- Joins the upper rear corners of the two side plates of a withdrawable circuit breaker, where no beam runs.
- Datum: y back from the front covers, z up from the feet. The axis lies at y 201, z 321.
- Side plates: 3 mm steel, inner faces 882 mm apart, each with a 9 mm hole on the axis.
- Between them stand seven insulating pole modules. Each has a slot 14 mm high, open to the rear, with its round end at y 194. The modules are already in place when this part goes in; the side plates follow.
- Nothing may stand out behind the modules' rear face at y 209.
- Load: the 116 kg breaker hangs from eyes in the side plates. Slings at 45° press each plate inward with 116 x 9.81 / 2 = 570 N.
- Dry indoor switchroom. 1,500 a year.

The part has to hold two plates 882 mm apart and fit a 14 mm slot, so a plain round bar does it. It is sawn from bright S235 bar, tapped at both ends and zinc-plated; at 1,500 a year it needs no tooling.

The diameter is 12 mm. That leaves 1 mm of air all round in the slots, so the bar doesn't force the modules out of line, and its back stays 2 mm inside their rear face. As a strut it buckles at π² x 210,000 x 1,018 / 882² = 2.7 kN, against 570 N from the slings. A 10 mm bar would leave only 1 mm of steel round an M8 thread; this one leaves 2 mm.

The sawn length is the distance between the plates, so the ends act as the stops. Each end has an M8 thread 16 mm deep, to suit the 9 mm holes. A 16 mm screw through the 3 mm plate reaches 13 mm in and can't bottom.

CAD program (build123d, mm):

```python
"""Tie bar, drawn along z about its middle. In the breaker it lies level from side plate to side plate, with its axis at y 201, z 321."""

from math import copysign
from build123d import *

O = (0, 0)
THREAD_PITCH = {3: 0.5, 4: 0.7, 5: 0.8, 6: 1, 8: 1.25}  # ISO 261 coarse
TAP_DRILL = {3: 2.5, 4: 3.3, 5: 4.2, 6: 5, 8: 6.8}
PITCH = 126
HALF = 3.5 * PITCH
TIE_BAR_D = 12
TIE_THREAD = 16


def discs(diameter, *centres):
    with BuildSketch() as sketch, Locations(*(centres or [O])):
        Circle(diameter / 2)
    return sketch.sketch


def prism(sketch, start, end, axis="z", draft=0):
    """The sketch drawn out along an axis, narrowing toward its end. It lies in (y, z), (x, z) or (x, y)."""
    plane, sense = {"x": (Plane.YZ, 1), "y": (Plane.XZ, -1), "z": (Plane.XY, 1)}[axis]
    solid = extrude(sketch, amount=abs(end - start), dir=(0, 0, 1), taper=draft, clean=False, mode=Mode.PRIVATE)
    if sense * (end - start) < 0:
        solid = solid.mirror(Plane.XY)
    return solid.move(plane.offset(sense * start).location)


def pad(sketch, start, end, axis="z", draft=0):
    add(prism(sketch, start, end, axis, draft))


def cut(sketch, start, end, axis="z", draft=0):
    add(prism(sketch, start, end, axis, draft), mode=Mode.SUBTRACT)


def tap(d, centres, start, end, axis="z"):
    """Blind threads, drilled three pitches deeper."""
    cut(discs(d, *centres), start, end, axis)
    cut(discs(TAP_DRILL[d], *centres), start, end + copysign(3 * THREAD_PITCH[d], end - start), axis)


with BuildPart() as part:
    pad(discs(TIE_BAR_D), -HALF, HALF)
    for s in (-1, 1):
        tap(8, [O], s * HALF, s * (HALF - TIE_THREAD))

result = part.part
```
